- Three of these grip rings by the bore (65 to 75 mm) and shafts from outside (32 to 45 mm), without a change.
- Datum: gripper axis and jaw seat, jaws open. Each jaw moves 8 mm inward.
- Jaw seat: 12 wide, radius 25 to 50. A groove 6 wide and 2.3 deep crosses it at radius 37.8. 10-32 threads lie 7.5 either side, 8.5 deep. The screws are 1/2 in long and go in from above.
- Rings have walls of 15 mm or more, weigh up to 5 kg and must sit square. They hang by friction, and 0.15 is needed.
- Force on one finger in a bore: 630 N inward, at worst 1,793 N.
- Room: 41 mm above the seat.
- Oil mist; 1,800 a year. Users replace it on the machine.

Both grips fit on one upright leg: rings on its outer face, shafts on its inner one. With the faces at radii 39.3 and 23.2 mm when open, 8 mm of travel covers bores of 62.6 to 78.6 mm and shafts of 30.4 to 46.4 mm.

The outer face is crowned to a 30 mm radius, under that of the smallest bore, so its middle bears and not its edges. Ten grooves, 0.5 mm wide, leave ribs that bite through oil. A sloped tip leads into the bore. A lip 14 mm up, starting 10.7 mm outside the grip face, squares the ring.

C45 is milled from block and can be hardened on the grip face alone; the whole is blackened. A 5.96 mm tenon takes the grip force in the jaw's groove. The inner screw goes down a 9 mm bore through the leg. Even there, 1,793 N at a lever of 13.2 mm bends the leg to less than 60 MPa.

The model, in build123d:

```python
"""Finger. x runs outward from 12 mm off the gripper axis, jaws open; z runs up from the jaw seat."""

from build123d import *

edge_break = 0.3
key_x = 25.8
key_w = 6
finger_pitch = 15
finger_screws = (key_x - finger_pitch / 2, key_x + finger_pitch / 2)
finger_w, finger_h = 12.2, 30.2
finger_in, finger_out = 11.2, 44
grip_x, tip_x, tip_h = 27.3, 24.7, 6
crown_r = 30  # under the smallest bore's radius, so that the middle of the face bears
grit_z, grit_pitch, grit_count = 13, 1.1, 10
grit_w, grit_depth = 0.5, 0.25  # the grooves between them
step_h, rest_h, rest_x = 11, 14, 38
tenon_w, tenon_h = key_w - 0.04, 1.8
finger_chamfer = 0.4
finger_hole_d, finger_sink_d = 5.3, 9
finger_grip = 5.7
UP = (Align.CENTER, Align.CENTER, Align.MIN)
DOWN = (Align.CENTER, Align.CENTER, Align.MAX)


def finger_profile():
    """The finger seen from the side, without its tenon."""
    return [(finger_in, 0), (finger_out, 0), (finger_out, rest_h), (rest_x, rest_h), (rest_x, step_h),
            (grip_x, step_h), (grip_x, finger_h - tip_h), (tip_x, finger_h), (finger_in, finger_h)]


def ring(outer_d, inner_d, height):
    with BuildPart() as part:
        with BuildSketch():
            Circle(outer_d / 2)
            Circle(inner_d / 2, mode=Mode.SUBTRACT)
        extrude(amount=height)
    return part.part


groove = ring(2 * (crown_r + grit_depth), 2 * (crown_r - grit_depth), grit_w)
with BuildPart() as finger:
    with BuildSketch(Plane.XZ):
        Polygon(*finger_profile(), align=None)
    extrude(amount=finger_w / 2, both=True)
    flanks = finger.faces().filter_by(Axis.Y)
    chamfer([edge for edge in flanks.edges() if edge.center().Z > 1], finger_chamfer)

    # Crowned grip face with its ribs
    with BuildSketch(Plane.XY.offset(step_h)):
        with Locations((grip_x, 0)):
            Rectangle(2 * (grip_x - tip_x), 2 * finger_w)
        with Locations((grip_x - crown_r, 0)):
            Circle(crown_r, mode=Mode.SUBTRACT)
    extrude(amount=finger_h, mode=Mode.SUBTRACT)
    with Locations([(grip_x - crown_r, 0, grit_z + k * grit_pitch) for k in range(grit_count)]):
        add(groove, mode=Mode.SUBTRACT)

    with Locations((key_x, 0, 0)):
        Box(tenon_w, finger_w, tenon_h, align=DOWN)
    chamfer(finger.edges().filter_by(Axis.Y).group_by(Axis.Z)[0], edge_break)
    with Locations([(x, 0, finger_grip) for x in finger_screws]):
        Cylinder(finger_sink_d / 2, finger_h, align=UP, mode=Mode.SUBTRACT)
        Hole(finger_hole_d / 2)

result = finger.part
```
